Design the gear on a servo motor's shaft that drives the first planetary stage. Torque is 3.54 N m at peak, in both directions, at up to 18,480 rpm in grease.

Zero is the shoulder of the motor shaft.
- Shaft: 8 mm across, 30.5 mm long, with a 2 × 2 × 20 key from 6.5 to 26.5 mm that stands out to a radius of 4.8 mm.
- Three planets, module 0.8, 22 teeth, 25° pressure angle, on a radius of 16.8 mm, from 22.6 to 34.6 mm. Their ring gear has 64 teeth.
- From 9.5 mm onward the gear turns inside a carrier's 21 mm bore. The next shaft begins at 36 mm.
- A hex key reaches in from the side at 5 mm, opposite the motor key.

400 a year are needed.

The planets' radius fixes the tooth count: 2 × 16.8 / 0.8 − 22 = 20 teeth, so the pitch diameter is 16 mm. Each planet takes 3.54 / 0.008 / 3 = 148 N, which is modest. Wear at 18,480 rpm matters more, so the teeth are hobbed in 16MnCr5 and case-hardened, and the bore is ground afterwards to run true.

The pinion is 35.8 mm long and stops 0.2 mm short of the next shaft. Only the front 13.8 mm carries teeth, which overlaps the planets at both ends. The rear 22 mm is a plain 13.8 mm hub, just under the 14 mm tooth root, so the hob runs out over it freely.

The keyway reaches 5 mm from the axis and leaves about 2 mm to the tooth root. An M3 set screw in the hub, 5 mm from the shoulder and opposite the key, stops the pinion from creeping along the shaft.

CAD program (build123d, mm):

```python
"""Motor pinion."""

import functools
import math
from itertools import accumulate
from build123d import *

EDGE = 0.4
CAP_L, GASKET_T, BRACKET_L, FRAME_L, MOTOR_FLANGE_L, ADAPTER_L = 26, 1, 8, 128, 11, 25
REAR_CASE_L, FRONT_CASE_L, SENSOR_FLANGE_L, COVER_ROOM, MOUNT_L, NOSE_L = 62, 57, 15, 36, 15, 37
Z_GASKET, Z_BRACKET, Z_FRAME, Z_MOTOR_FLANGE, Z_ADAPTER, Z_REAR_CASE, Z_FRONT_CASE, Z_SENSOR, Z_COVER, Z_MOUNT, Z_NOSE, Z_TIP = accumulate(
    [CAP_L, GASKET_T, BRACKET_L, FRAME_L, MOTOR_FLANGE_L, ADAPTER_L, REAR_CASE_L, FRONT_CASE_L, SENSOR_FLANGE_L, COVER_ROOM, MOUNT_L, NOSE_L])
SPIGOT_L = 3
ADAPTER_END = ADAPTER_L + SPIGOT_L
PLUG_Z = 16.5
SMALL_SUN = (0.8, 20)
SMALL_RING = (0.8, 64)
LARGE_SUN = (1, 20)
LARGE_RING = (1, 52)
SPLINE, BACKLASH, PRESSURE_ANGLE = (0.5, 38), 0.08, 25
BROACH_BORE = {SMALL_RING: 50, LARGE_RING: 50.4, SMALL_SUN: 15, LARGE_SUN: 19, SPLINE: 18.2}
SMALL_FACE = 12
LARGE_FACE = 26
SHIM_T = 1
END_PLAY = 0.1
SMALL_CHEEK = 4
SMALL_WINDOW_L, LARGE_WINDOW_L = (face + 2 * (SHIM_T + END_PLAY) for face in (SMALL_FACE, LARGE_FACE))
CAGE_GAP = 1
SMALL_WEB = SMALL_CHEEK + SMALL_WINDOW_L + 0.3
Z_CAGE_1 = Z_ADAPTER + ADAPTER_END + CAGE_GAP
PINION_BORE, PINION_HUB_D, PINION_HUB_L, PINION_SCREW_Z = 8, 13.8, 22, 5
KEY_W = 2
KEYWAY_TO = 5
Z_PINION = Z_ADAPTER + PLUG_Z - PINION_SCREW_Z
Z_SUN_2 = Z_CAGE_1 + SMALL_WEB
SUN_GAP = 0.2
PINION_L = Z_SUN_2 - SUN_GAP - Z_PINION
PINION_OUT = [(0, PINION_HUB_D), (PINION_HUB_L, SMALL_SUN[0] * (SMALL_SUN[1] + 2)), (PINION_L, 0)]


def polar(r, angle):
    return r * math.cos(math.radians(angle)), r * math.sin(math.radians(angle))


def contour(steps, inside=False, lead=45):
    """The (r, z) corners of a turned outline, with a chamfer on every edge that stands out."""
    out = -1 if inside else 1
    radii = [None] + [d / 2 for _, d in steps[:-1]] + [None]
    points = []
    for (z, _), before, after in zip(steps, radii, radii[1:]):
        rise = 9 if before is None else -9 if after is None else out * (after - before)
        c = min(EDGE, abs(rise) / 2)
        run = c / math.tan(math.radians(lead))
        if rise > 0:
            points += [(before, z)] * (before is not None) + [(after - out * c, z), (after, z + run)]
        else:
            points += [(before, z - run), (before - out * c, z)] + [(after, z)] * (after is not None)
    return points


def half_section(outside, inside=None):
    bore = contour(inside, True) if inside else [(0, outside[0][0]), (0, outside[-1][0])]
    return Face(Wire.make_polygon([(r, 0, z) for r, z in contour(outside) + bore[::-1]]))


def half_tooth(gear, thin, r):
    """The angle from the middle of a tooth to its flank at radius r."""
    alpha, pitch_r = math.radians(PRESSURE_ANGLE), gear[0] * gear[1] / 2
    roll = math.acos(min(pitch_r * math.cos(alpha) / r, 1))
    return math.degrees((math.pi * gear[0] / 2 - thin) / (2 * pitch_r) + math.tan(alpha) - alpha - math.tan(roll) + roll)


@functools.cache
def teeth(gear, inside=False):
    """Involute outline with a tooth on +x; inside: the hole that a broach leaves for such teeth."""
    m, count = gear
    pitch_r, step = m * count / 2, 360 / count
    base_r, half = pitch_r * math.cos(math.radians(PRESSURE_ANGLE)), functools.partial(half_tooth, gear, 0 if inside else BACKLASH)
    low, top = (BROACH_BORE[gear] / 2, pitch_r + 1.2 * m) if inside else (max(base_r, pitch_r - m), pitch_r + 1.05 * m)
    root_r = low - 0.2 if inside else pitch_r - 1.25 * m
    root_half = half(low) if inside else step / 2 - math.degrees(0.35 * m / pitch_r)
    edges = []
    for k in range(count):
        spot = lambda r, angle: Vector(*polar(r, k * step + angle))
        for side in (-1, 1):
            foot, root = spot(low, side * half(low)), spot(root_r, side * root_half)
            edges.append(Edge.make_three_point_arc(*[spot(r, side * half(r)) for r in (low, pitch_r, top)]))
            edges.append(Edge.make_line(foot, root) if inside else Edge.make_tangent_arc(foot, -foot, root))
        edges.append(Edge.make_line(spot(top, -half(top)), spot(top, half(top))))
        edges.append(Edge.make_line(spot(root_r, root_half), spot(root_r, step - root_half)))
    return Face(Wire(edges))


def keyway(reach=KEYWAY_TO):
    with BuildSketch() as outline:
        RectangleRounded(reach, KEY_W, 0.4, align=(Align.MIN, Align.CENTER))
    return outline.sketch


def side_face(angle, r, z):
    """A plane that looks outward from the axis, its x across and its y along the axis."""
    return Plane((*polar(r, angle), z), x_dir=(*polar(1, angle + 90), 0), z_dir=(*polar(1, angle), 0))


with BuildPart() as pinion:
    revolve(half_section(PINION_OUT, [(0, PINION_BORE), (PINION_L, 0)]))
    extrude(teeth(SMALL_SUN), PINION_L, dir=(0, 0, 1), mode=Mode.INTERSECT)
    extrude(keyway(), PINION_L, mode=Mode.SUBTRACT)
    with Locations(side_face(180, PINION_HUB_D / 2, PINION_SCREW_Z)):
        Hole(3 / 2, 5)

result = pinion.part
```
